A removable plinth cover on a laboratory cabinet is held at its right end by two sheet screws of 4.2 mm, driven from the side. They need something fixed to bite into.

Datum: the upright corner where the inside of the cover's end meets the cabinet's front frame, at the middle height of the screws.

1. The cover's screw holes lie 22 mm forward of the frame, 14 mm above and below the datum.
2. The frame is flat painted steel sheet. A hose grommet of 18.5 mm diameter sits in it, centred 32.8 mm to the left and 14 mm down.
3. A door hinge bracket begins 25 mm above the datum.
4. The cover weighs 1.6 kg and also hangs at its other end, so this end carries about 8 N.
5. The screws are undone at every filter change.

We build 800 cabinets a year, with one of these in each.

Two flat faces at right angles call for a plain angle: 1.5 mm DC01, laser cut, bent once, welded to the frame and painted with it.

One leg reaches 32 mm forward along the cover's end. That is 10 mm beyond the centres of the screw holes, which are 3.2 mm pilots for the 4.2 mm screws.

The other leg lies on the frame. The grommet's edge is 23.5 mm from the corner, so this leg stops at 22 mm. The height is 42 mm: it takes both screws with 7 mm beyond each centre, and stays 4 mm under the hinge bracket. At 8 N strength decides nothing here.

The model, in build123d:

```python
"""Valance clip."""

from itertools import pairwise
from build123d import *

T = 1.5
PILOT = 3.2
CLIP_Y = -22
CLIP_HOLES = (-14, 14)
Z = Vector(0, 0, 1)
CUT = Mode.SUBTRACT


def rod(d, z0, z1, spots=((0, 0),), plane=Plane.XY, mode=Mode.ADD):
    with Locations(*[plane.offset((z0 + z1) / 2).location * Pos(*spot) for spot in spots]):
        Cylinder(d / 2, abs(z1 - z0), mode=mode)


def holes(d, spots, plane=Plane.XY, depth=6):
    rod(d, -depth, depth, spots, plane, CUT)


def fold(plane, line, t, span, r=None):
    """Sheet bent square along a line, with its thickness to the left, over a span of the plane's normal."""
    r, points = r or t, [Vector(point) for point in line]
    left = [Z.cross(b - a).normalized() for a, b in pairwise(points)]
    other = [point + t * way for point, way in zip(points, [left[0], *(a + b for a, b in pairwise(left)), left[-1]])]
    with BuildSketch(plane.offset(span[0])) as section:
        Polygon(*points, *other[::-1], align=None)
        for (a, b), *corners in zip(pairwise(left), points[1:], other[1:]):
            for corner, radius in zip(corners, (r + t, r) if a.cross(b).Z > 0 else (r, r + t)):
                fillet(section.vertices().sort_by_distance(corner)[0], radius)
    extrude(section.sketch, span[1] - span[0], dir=plane.z_dir)


with BuildPart() as p:
    fold(Plane.XY, [(0, CLIP_Y - 10), (0, 0), (-22, 0)], T, (-21, 21))
    holes(PILOT, [(CLIP_Y, z) for z in CLIP_HOLES], Plane.YZ)

result = p.part
```
